A conveyor's drive plate meets the end of the bed with a bare 3.04 mm sheet edge, and this part, 600 a year and the same for left and right, bolts the two together above the plate's ledge. Measured from the joint and the bed's middle height, the plate offers one M10 bolt 20 mm from the joint at middle height, and the bed's end face offers two M10 bolts, 24 mm above and below the middle and 19.2 mm outside the plate's outer face. The plate is flat up to 47.9 mm above the middle, where a bend begins, and a bolt head stands 48 mm from the joint; in dry indoor air, the joint may have to pass 0.94 kN of shear.

Two faces at right angles have to be joined, so this is an angle: 3.04 mm S235 sheet, laser cut and folded once. If it took all the shear, its single bolt in the plate would bear with 940 / (10 × 3.04) = 31 MPa, so one bolt there is enough.

It is 95 mm high. That reaches 47.5 mm above the middle, just short of the plate's bend, and the leg lies flat.

The leg on the plate narrows toward its one bolt and ends in a 25 mm radius. It is 34.7 mm long there, which leaves 9 mm of metal beyond the 11 mm hole and stays clear of the next bolt head. The other leg stands 38.2 mm out and has two 11 mm holes for the bed's end face.

All three holes are symmetrical about the middle height, so the angle, turned over, serves the other side.

The part in CadQuery (millimetres):

```python
"""Drive coupling. An angle that joins a drive plate to the bed's end face; turned over, it serves the other side.

x counts from the joint toward the bed, y up from the middle height, and z outward from the plate's outer face.
"""

import math

import cadquery as cq

INCH = 25.4
LEFT, RIGHT = 1, -1
SIDES = (RIGHT, LEFT)
GAUGE = 3.04  # 11 gauge
BEND = 2 * GAUGE  # outside radius
HOLE_M10 = 11
FLANGE_W = 1.625 * INCH
BOLT_OUT = 0.875 * INCH  # from the plate's inner face to the bolts in the bed's end face
AXLE_V = 35
COUPLING_BOLT_V = 24
DRIVE_PAN_BOLTS = ((-20, 0), (-57, AXLE_V))  # the first also holds the drive coupling
DRIVE_COUPLING_H, DRIVE_COUPLING_HEEL, DRIVE_COUPLING_APEX, DRIVE_COUPLING_R = 95, 13, 38, 25


def flange(length, height, t=GAUGE):
    """A bend and its leg. The web lies on z = 0 and meets the bend at x = -2t; the leg rises to height, with its outside on x = 0."""
    s = math.sqrt(0.5)
    return (
        cq.Workplane("XZ", origin=(0, length / 2, 0))
        .moveTo(-2 * t, 0)
        .threePointArc((-2 * t + 2 * t * s, 2 * t - 2 * t * s), (0, 2 * t))
        .lineTo(0, height)
        .lineTo(-t, height)
        .lineTo(-t, 2 * t)
        .threePointArc((-2 * t + t * s, 2 * t - t * s), (-2 * t, t))
        .close()
        .extrude(length)
    )


half = DRIVE_COUPLING_H / 2
leg = (
    cq.Workplane("XY")
    .polyline([(-BEND, -half), (-BEND, half), (-DRIVE_COUPLING_HEEL, half), (-DRIVE_COUPLING_APEX, 0), (-DRIVE_COUPLING_HEEL, -half)])
    .close()
    .extrude(GAUGE)
    .edges("|Z")
    .edges("<X")
    .fillet(DRIVE_COUPLING_R)
)
pan_hole = cq.Workplane("XY").pushPoints([DRIVE_PAN_BOLTS[0]]).circle(HOLE_M10 / 2).extrude(GAUGE)
coupling_holes = (
    cq.Workplane("YZ")
    .pushPoints([(s * COUPLING_BOLT_V, BOLT_OUT - GAUGE) for s in SIDES])
    .circle(HOLE_M10 / 2)
    .extrude(BEND, both=True)
)

result = leg.cut(pan_hole).union(flange(DRIVE_COUPLING_H, FLANGE_W - GAUGE)).cut(coupling_holes)
```
